Cover for the 100 V heater terminals that stick out near the foot of a vacuum pump's boiler. It also anchors the leads. Origin: pump axis at the barrel's foot, x toward the terminals, z up.
- Barrel: stainless, 122 mm outside, hot; the cover is fixed to it for good.
- Terminals: two ceramic bushes, 8 mm across, at y = ±12, z = 19, reaching x = 67. Shield them from above and both sides.
- The heater is removed downward, so nothing may close the space below.
- Lead clip: hangs on a 15 mm stud at x = 86, whose lower end must lie at z = 22.5. It grips two leads at z = 21.5, y = ±10, which run on outward along x.
- A pull of 60 N on the leads must not reach the terminals.
- A cable passes out on the +y side through an eyelet 10 mm across, at x = 70, z = 16.
- Quantity: 200 a year.

Open below for the heater and open in front for the leads: that leaves a channel turned upside down. I cut it from 1.5 mm stainless sheet by laser and fold it twice. Stainless bears the heat and welds to the barrel.

The roof's underside lies at z = 37.5, which puts the 15 mm stud's end at 22.5. The sides come down to z = 8, well below the bushes, and stand 52 mm apart outside, leaving 8.5 mm between bush and wall. The channel runs out to x = 105, past the lead clip.

The roof's inner end is cut to the barrel's curve, so it can be welded across its flat 46 mm. A 60 N pull acts 16.8 mm below the middle of the sheet. Over 46 × 1.5² / 6 = 17 mm³ that is about 58 MPa at the weld, which stainless carries easily.

Only the +y side has a hole, 10.1 mm across for the eyelet.

The model, in CadQuery:

```python
"""Terminal guard. The origin is on the pump axis, level with the roof's top: 39 mm above the barrel's foot."""

from math import sqrt
import cadquery as cq

SLIP = 0.1
BARREL_D = 122
GUARD_W, GUARD_H, GUARD_T, GUARD_Z, GUARD_END = 52, 31, 1.5, 39, 105
EYELET_D = 10
SIDE_EYELET_X = 70
SIDE_EYELET_Z = 16


def pierce(body, place, d, depth=6):
    return body.cut(cq.Workplane("XZ", origin=place).circle(d / 2).extrude(depth, both=True))


GUARD_EYELET = (SIDE_EYELET_X, GUARD_W / 2, SIDE_EYELET_Z - GUARD_Z)
GUARD_X = sqrt((BARREL_D / 2) ** 2 - (GUARD_W / 2 - 2 * GUARD_T) ** 2)

length = GUARD_END - GUARD_X
channel = (
    cq.Workplane("XY", origin=(GUARD_X, 0, -GUARD_H))
    .box(length, GUARD_W - 2 * GUARD_T, GUARD_H - GUARD_T, centered=(False, True, False))
    .edges("|X and >Z")
    .fillet(GUARD_T)
)
barrel = cq.Workplane("XY").circle(BARREL_D / 2).extrude(2 * GUARD_H, both=True)

part = (
    cq.Workplane("XY", origin=(GUARD_X, 0, -GUARD_H))
    .box(length, GUARD_W, GUARD_H, centered=(False, True, False))
    .edges("|X and >Z")
    .fillet(2 * GUARD_T)
    .cut(channel)
    .cut(barrel)
)
part = pierce(part, GUARD_EYELET, EYELET_D + SLIP)

result = part
```
